Design the lower half of a palm-sized folding quadcopter's body; 100,000 a year. Sizes in mm, heights from the ground, origin at the body's centre, nose toward -y.

The upper half meets it at 15.5. Its four posts, 4 across with 1.1 pilot holes, end at 12.9 on (±17, ±17). On each post turns an arm's drum, 9.4 across, from 12.7 to 18.6, its hub's underside at 13.5. The arm's beam is 5 wide, opens on the diagonal and folds 118° anticlockwise. You stop it at both ends and hold it there against 0.9 mN m. The drum's rim has two V notches, 0.25 deep, facing the body's centre when open and when folded. Two 0.5 leads leave each drum downward for the body.

A circuit board rests at 13.7, with holes at (±12.9, ±6.5). It carries a slide switch, whose knob comes out through your -x wall at 15.2 and moves 0.75 to each side of y = 0; a charging socket, 7.5 wide, in the middle of the tail; and lamps at (±7.7, 13), which shine out at the tail, and, on its underside, at (±12, -3.5), which shine out at the flanks. A 0.55 antenna wire leaves the tail at x = 9.3, 15.1 high. Cooling air comes in through your flanks. A 20 x 27 battery stands up through the floor from a box that meets you at 10.7 and closes the nose.

Worst load: 20 N sideways, 16 from a pivot.

The stops decide this part: 20 N at 16 mm becomes about 64 N at a stop 5 mm from the pivot. I put a curved wall round each drum and let its two ends meet the arm's flanks, standing on a floor thickened to 1.8 mm. The leads' way into the body cuts the wall short behind the folded stop, so a 1.1 mm rib backs it.

It is injection moulded in ABS, stiff enough for the stops and springy enough for a moulded catch. Each catch is a finger 1 mm thick that rises 6.9 mm from the floor, with a 120° tooth. It tapers from 3 to 1.5 mm in width to spread the strain, and its root is filleted. A window in the floor lets the mould form the tooth's underside without a slide.

A pad at 13.5 mm carries each hub, and counterbored holes take the screws into the posts. The floor has a 21.1 x 28 mm opening for the battery.

The part in FreeCAD (millimetres):

```python
"""Lower shell. Left and right are as seen from the front."""

import math
import FreeCAD as App
import Part
from FreeCAD import Vector

PIVOT = 17                                               # the four folding axes stand on a square of twice this
FOLD = 118                                               # every arm folds anticlockwise, to the next side of the body
CORNERS = [App.Placement(Vector(), App.Rotation(Vector(0, 0, 1), 90 * k))
           * App.Placement(Vector(PIVOT, PIVOT, 0), App.Rotation(Vector(0, 0, 1), 45)) for k in range(4)]   # origin on the pivot, +x along the open arm
WALL = 1
DRAFT = 1
FINE_DRAFT = 0.7
PLAY = 0.1                                               # a side, between mouldings
FLOOR_Z = 10.7
SEAM_Z = 15.5
WAIST = 13.8
FLANK, FLANK_Y = 16.1, 7.5
NOSE = 16.3
TAIL, TAIL_WAIST, TAIL_X = 16.3, 15.5, 6.2
LUG_X, LUG_Y0, LUG_Y1, LUG_Z = 15.2, 1.6, 4.6, 13.6      # guards on each side of the switch's knob
BULGE_X, BULGE_Y = 14.8, 3                               # the flat in the lower shell's right waist
DECK_END = 14.6
CAP_D = 10.5
SKIRT_D = 12.6
POST_D, POST_Z = 4, 12.9
PAD_D, PAD_Z = 5.9, 13.5
DRUM_D, DRUM_Z = 9.4, 12.7
BOSS_Z = DRUM_Z - 2 * PLAY                               # the thick floor under the drum, on which the stops stand
LANE, TROUGH_END = (-2.85, 2.35), 315                    # the leads' way into the body, and the angle at which their trough ends
STOP_RIB_X, STOP_RIB_T = (-7.3, -4.8), 1.1               # the rib behind the folded stop
FINGER_W, FINGER_TIP_W, FINGER_T = 3, 1.5, 1             # detent finger, tapered to spread its strain
FINGER_GAP, FINGER_Z = 0.25, 18.6
FINGER_ROOT_R, FINGER_SIDE_R = 1, 0.6                    # fillets at its root, behind and at both sides
TOOTH_R, TOOTH_ANGLE, TOOTH_H, TOOTH_LEAD = 0.3, 120, 0.8, 0.4   # its tooth, a rounded V with a lead-in on top
FLUTE_DEPTH = 0.25
PRELOAD = 0.2                                            # the free tooth reaches this far past its flute's floor; the pivot's play takes half, so the finger rests nearly straight
ARM_W = 5
BOX_W = 23.1
END_WALL = 1.1
BAY, BAY_Y, BAY_R = (21.1, 28), 0.1, 1.3                 # the battery's window in the floor
TIE_X, TIE_Z = (-10.2, 9), 12.8                          # the rib across the open nose, which also backs the front left arm's folded stop
NOSE_OPEN_Y = END_WALL + 2 * PLAY - NOSE                 # the lower shell ends here, behind the box's front wall
CLEAR_D = 1.6
BOSS_D, COUNTERBORE_D = 3, 3
MOUNT_X, MOUNT_Y = 12.9, 6.5
SCREWED = [(MOUNT_X, -MOUNT_Y), (-MOUNT_X, MOUNT_Y)]     # box, lower shell and flight board are screwed to the top shell here
PINNED = [(MOUNT_X, MOUNT_Y), (-MOUNT_X, -MOUNT_Y)]      # and located here
BOARD_T = 0.8
FLIGHT_Z = 13.7
FLIGHT_TOP = FLIGHT_Z + BOARD_T
SOCKET_W = 7.5
ANTENNA_X = 9.3
TAIL_LAMP, FLANK_LAMP, LAMP_WINDOW = (7.7, 13), (12, -3.5), 1.8   # side-firing LEDs on the flight board, each behind a window


def lean(height, angle=DRAFT):
    """How far a drafted wall draws in over that height."""
    return height * math.tan(math.radians(angle))


def polar(r, angle):
    return r * math.cos(math.radians(angle)), r * math.sin(math.radians(angle))


def both_sides(half):
    """An outline that is symmetric about the y axis, from its right half."""
    return half + [(-x, y) for x, y in reversed(half) if x]


def outline(points):
    """A face with straight edges."""
    return Part.Face(Part.makePolygon(points + points[:1]))


def rounded_outline(points, radius, rounded):
    """A face with straight edges and a radius at the corners whose indices are given."""
    corners = []
    for i, p in enumerate(points):
        if i in rounded:
            a = (points[i - 1] - p).normalize()
            b = (points[(i + 1) % len(points)] - p).normalize()
            half = a.getAngle(b) / 2
            reach = radius / math.tan(half)
            middle = p + (a + b).normalize() * (radius / math.sin(half) - radius)
            corners.append((p + a * reach, middle, p + b * reach))
        else:
            corners.append((p, None, p))
    edges = []
    for (start, middle, end), following in zip(corners, corners[1:] + corners[:1]):
        if middle is not None:
            edges.append(Part.Arc(start, middle, end).toShape())
        edges.append(Part.LineSegment(end, following[0]).toShape())
    return Part.Face(Part.Wire(edges))


def rectangle(x0, x1, y0, y1):
    return [(x0, y0), (x1, y0), (x1, y1), (x0, y1)]


def inset(points, distance):
    """The anticlockwise outline with every side moved inward, corners kept sharp."""
    moved = []
    for i, (x, y) in enumerate(points):
        x0, y0 = points[i - 1]
        x1, y1 = points[(i + 1) % len(points)]
        a, b = math.hypot(x - x0, y - y0), math.hypot(x1 - x, y1 - y)
        ax, ay = (y0 - y) / a, (x - x0) / a
        bx, by = (y - y1) / b, (x1 - x) / b
        scale = distance / (1 + ax * bx + ay * by)
        moved.append((x + scale * (ax + bx), y + scale * (ay + by)))
    return moved


def drafted(points, z0, z1, angle=DRAFT):
    """The outline at z0, drawn to z1; it narrows on the way, or widens if the angle is negative."""
    root = [Vector(x, y, z0) for x, y in points]
    end = [Vector(x, y, z1) for x, y in inset(points, lean(abs(z1 - z0), angle))]
    sides = [outline([a, b, c, d]) for a, b, c, d in zip(root, root[1:] + root[:1], end[1:] + end[:1], end)]
    return Part.makeSolid(Part.makeShell([outline(root), outline(end)] + sides))


def turned(profile):
    """A solid of revolution about z, from (radius, height) points."""
    return outline([Vector(r, 0, z) for r, z in profile]).revolve(Vector(0, 0, 0), Vector(0, 0, 1), 360)


def peg(d, z0, z1, angle=FINE_DRAFT):
    """A round boss or core pin, d across at its root z0, with draft toward z1."""
    return turned([(0, z0), (d / 2, z0), (d / 2 - lean(abs(z1 - z0), angle), z1), (0, z1)])


def at_corners(shape):
    return [shape.transformed(corner.toMatrix()) for corner in CORNERS]


def plan():
    """The body's outline at the seam, without its corner bosses."""
    return both_sides([(FLANK, -NOSE), (FLANK, -FLANK_Y), (WAIST, 0), (FLANK, FLANK_Y), (FLANK, TAIL), (TAIL_X, TAIL), (0, TAIL_WAIST)])


def arm_sweep():
    """The plan of the room that an arm sweeps, between its open and its folded flank."""
    half, reach = ARM_W / 2, SKIRT_D / 2 + 0.6
    side, end = polar(half, FOLD + 90), polar(reach, FOLD)
    return [(0, -half), (reach, -half), polar(1.5 * reach, FOLD / 3), polar(1.5 * reach, 2 * FOLD / 3), (side[0] + end[0], side[1] + end[1]), side]


def switch_guards(z0, z1):
    return [drafted(rectangle(-LUG_X, -WAIST + 0.4, *sorted((s * LUG_Y0, s * LUG_Y1))), z0, z1, 2 * DRAFT) for s in (1, -1)]


def socket_notch():
    return rectangle(-SOCKET_W / 2 - 0.5, SOCKET_W / 2 + 0.5, DECK_END - 2, TAIL + 1)


FINGER_X = -DRUM_D / 2 - FINGER_GAP                      # the finger's face toward the drum
FLUTE_X = -DRUM_D / 2 + FLUTE_DEPTH                      # the flute's floor


def finger_window(z1):
    """The steel that forms the tooth's underside comes up through the floor."""
    return drafted(rectangle(FINGER_X, FINGER_X + 1.2, -FINGER_W / 2, FINGER_W / 2), FLOOR_Z, z1, FINE_DRAFT)


def vee(tip, z):
    """The plan of the tooth, pointing to +x."""
    half = math.radians(TOOTH_ANGLE / 2)
    point, back = tip + TOOTH_R / math.sin(half) - TOOTH_R, FINGER_X - FINGER_T / 2
    return rounded_outline([Vector(point, 0, z), Vector(back, (point - back) * math.tan(half), z), Vector(back, (back - point) * math.tan(half), z)],
                           TOOTH_R, [0])


def make_detent_finger():
    floor, back, tip = FLOOR_Z + WALL, FINGER_X - FINGER_T, FLUTE_X + PRELOAD
    side = [(FINGER_X, FLOOR_Z), (FINGER_X + lean(FINGER_Z - FLOOR_Z, FINE_DRAFT), FINGER_Z), (back + lean(FINGER_Z - floor, 1.5 * DRAFT), FINGER_Z), (back, floor),
            (back - 2 * FINGER_ROOT_R, floor), (back - 2 * FINGER_ROOT_R, FLOOR_Z)]
    finger = rounded_outline([Vector(x, -FINGER_W, z) for x, z in side], FINGER_ROOT_R, [3]).extrude(Vector(0, 2 * FINGER_W, 0))

    tooth = vee(tip, FINGER_Z - TOOTH_H).extrude(Vector(0, 0, TOOTH_H))
    lead_z = FINGER_Z - TOOTH_LEAD
    lead_in = outline([Vector(tip + 1, -FINGER_W, lead_z - 1), Vector(tip + 1, -FINGER_W, lead_z + 1), Vector(tip - 1, -FINGER_W, lead_z + 1)])
    tooth = tooth.cut(lead_in.extrude(Vector(0, 2 * FINGER_W, 0)))

    foot = FINGER_W / 2 + FINGER_SIDE_R
    front = both_sides([(foot, FLOOR_Z), (foot, floor), (FINGER_W / 2, floor), (FINGER_TIP_W / 2, FINGER_Z)])
    front = rounded_outline([Vector(0, y, z) for y, z in front], FINGER_SIDE_R, [2, 5])
    return finger.fuse(tooth).common(front.extrude(Vector(-DRUM_D, 0, 0))).removeSplitter()


def lead_lane():
    """The leads' way from under the drum into the body, beside the finger."""
    return drafted(rectangle(-SKIRT_D / 2 - 0.5, 0, *LANE), FLOOR_Z + WALL, SEAM_Z, -FINE_DRAFT)


def lead_trough():
    """The leads' loop rolls in it, round the thrust pad."""
    sector = [(0, 0), polar(CAP_D, 200), polar(CAP_D, 260), polar(CAP_D, TROUGH_END)]
    return drafted(sector, FLOOR_Z + WALL, BOSS_Z, 0).common(peg(CAP_D - 2 * WALL, FLOOR_Z + WALL, BOSS_Z, 0))


def stop_rib():
    return rectangle(*STOP_RIB_X, LANE[1], LANE[1] + STOP_RIB_T)


def nose_opening():
    """The nose is open for the camera box's front wall."""
    return rectangle(-BOX_W / 2 - 0.5, BOX_W / 2 + 0.5, -NOSE - 1, NOSE_OPEN_Y)


def lower_shell_notches():
    """For the switch's knob, the charging socket, the tail lamps and the antenna, which gives way in its notch when the arm folds over it."""
    x = TAIL_LAMP[0]
    return [
        drafted(rectangle(-LUG_X - 1, -WAIST + 2, -LUG_Y0 - 0.05, LUG_Y0 + 0.05), SEAM_Z, FLIGHT_TOP),
        drafted(socket_notch(), SEAM_Z, FLIGHT_Z - 2 * PLAY, 3 * DRAFT),
        drafted(rectangle(-x - LAMP_WINDOW / 2, -x + LAMP_WINDOW / 2, TAIL - 2, TAIL + 1), SEAM_Z, FLIGHT_TOP - PLAY, 3 * DRAFT),
        drafted(rectangle(x - LAMP_WINDOW / 2, ANTENNA_X + 0.5, TAIL - 2, TAIL + 1), SEAM_Z, FLIGHT_TOP - PLAY, 3 * DRAFT),
    ]


def flank_windows():
    """The front lamps shine out through them, and the cooling air comes in"""
    y = FLANK_LAMP[1]
    return [drafted(rectangle(*sorted((s * (WAIST - 0.6), s * FLANK)), y - LAMP_WINDOW / 2, y + LAMP_WINDOW / 2), FLOOR_Z, LUG_Z, 2 * DRAFT) for s in (1, -1)]


floor = FLOOR_Z + WALL
shell = drafted(plan(), SEAM_Z, FLOOR_Z)
shell = shell.makeChamfer(0.4, [e for e in shell.Edges if e.CenterOfMass.z < FLOOR_Z + 0.01])
shell = shell.fuse(switch_guards(SEAM_Z, LUG_Z) + [drafted(rectangle(WAIST - 0.4, BULGE_X, -BULGE_Y, BULGE_Y), SEAM_Z, LUG_Z, 2 * DRAFT)])
shell = shell.cut(drafted(nose_opening(), FLOOR_Z, SEAM_Z, 0))

# skirts round the drums: their two ends are the arm's stops
skirt = turned([(0, FLOOR_Z), (SKIRT_D / 2 - 0.6, FLOOR_Z), (SKIRT_D / 2 - lean(SEAM_Z - FLOOR_Z - 0.5), FLOOR_Z + 0.5), (SKIRT_D / 2, SEAM_Z), (0, SEAM_Z)])
shell = shell.fuse(at_corners(skirt)).removeSplitter()
shell = shell.cut(at_corners(drafted(arm_sweep(), FLOOR_Z, SEAM_Z, 0)))
shell = shell.cut(at_corners(peg(DRUM_D + 4 * PLAY, SEAM_Z, floor)))
shell = shell.cut(drafted(inset(plan(), WALL), SEAM_Z, floor))
shell = shell.cut(at_corners(lead_lane()))
shell = shell.fuse(at_corners(drafted(stop_rib(), FLOOR_Z, SEAM_Z, FINE_DRAFT))).removeSplitter()

# bosses under the drums, each with the leads' trough, a thrust pad, a socket for the post and a detent finger
boss = peg(CAP_D + PLAY, floor, BOSS_Z, 0).cut(lead_lane()).cut(lead_trough())
boss = boss.fuse(turned([(0, FLOOR_Z), (CAP_D / 2 - 0.45, FLOOR_Z), (CAP_D / 2 + 0.05, FLOOR_Z + 0.5), (CAP_D / 2 + 0.05, floor),
                         (PAD_D / 2 + lean(PAD_Z - floor), floor), (PAD_D / 2, PAD_Z), (0, PAD_Z)]))
boss = boss.fuse(make_detent_finger()).removeSplitter()
shell = shell.fuse(at_corners(boss)).removeSplitter()
socket = turned([(0, FLOOR_Z), (COUNTERBORE_D / 2, FLOOR_Z), (COUNTERBORE_D / 2, POST_Z - WALL), (CLEAR_D / 2, POST_Z - WALL), (CLEAR_D / 2, POST_Z),
                 (POST_D / 2, POST_Z), (POST_D / 2 + 0.05, PAD_Z), (0, PAD_Z)])
shell = shell.cut(at_corners(socket))
shell = shell.cut(at_corners(finger_window(floor)))

# seats of the flight board
for x, y in SCREWED + PINNED:
    shell = shell.fuse(peg(BOSS_D + 0.5, floor, FLIGHT_Z).translated(Vector(x, y, 0)))
    shell = shell.fuse(drafted(rectangle(*sorted((x, math.copysign(MOUNT_X + 2.3, x))), y - WALL / 2, y + WALL / 2), floor, FLIGHT_Z - 0.2))
hole = turned([(0, FLOOR_Z), (CLEAR_D / 2, FLOOR_Z), (CLEAR_D / 2, FLIGHT_Z - 0.3), (CLEAR_D / 2 + 0.2, FLIGHT_Z), (0, FLIGHT_Z)])
shell = shell.cut([hole.translated(Vector(x, y, 0)) for x, y in SCREWED + PINNED])

# the cell stands up through the floor
bay = rectangle(-BAY[0] / 2, BAY[0] / 2, BAY_Y - BAY[1] / 2, BAY_Y + BAY[1] / 2)
bay = rounded_outline([Vector(x, y, FLOOR_Z) for x, y in bay], BAY_R, range(4))
shell = shell.cut(bay.extrude(Vector(0, 0, WALL)))
shell = shell.fuse(drafted(rectangle(*TIE_X, NOSE_OPEN_Y, BAY_Y - BAY[1] / 2), floor, TIE_Z)).removeSplitter()
shell = shell.cut(lower_shell_notches() + flank_windows())

result = shell.removeSplitter()
Part.show(result)
```
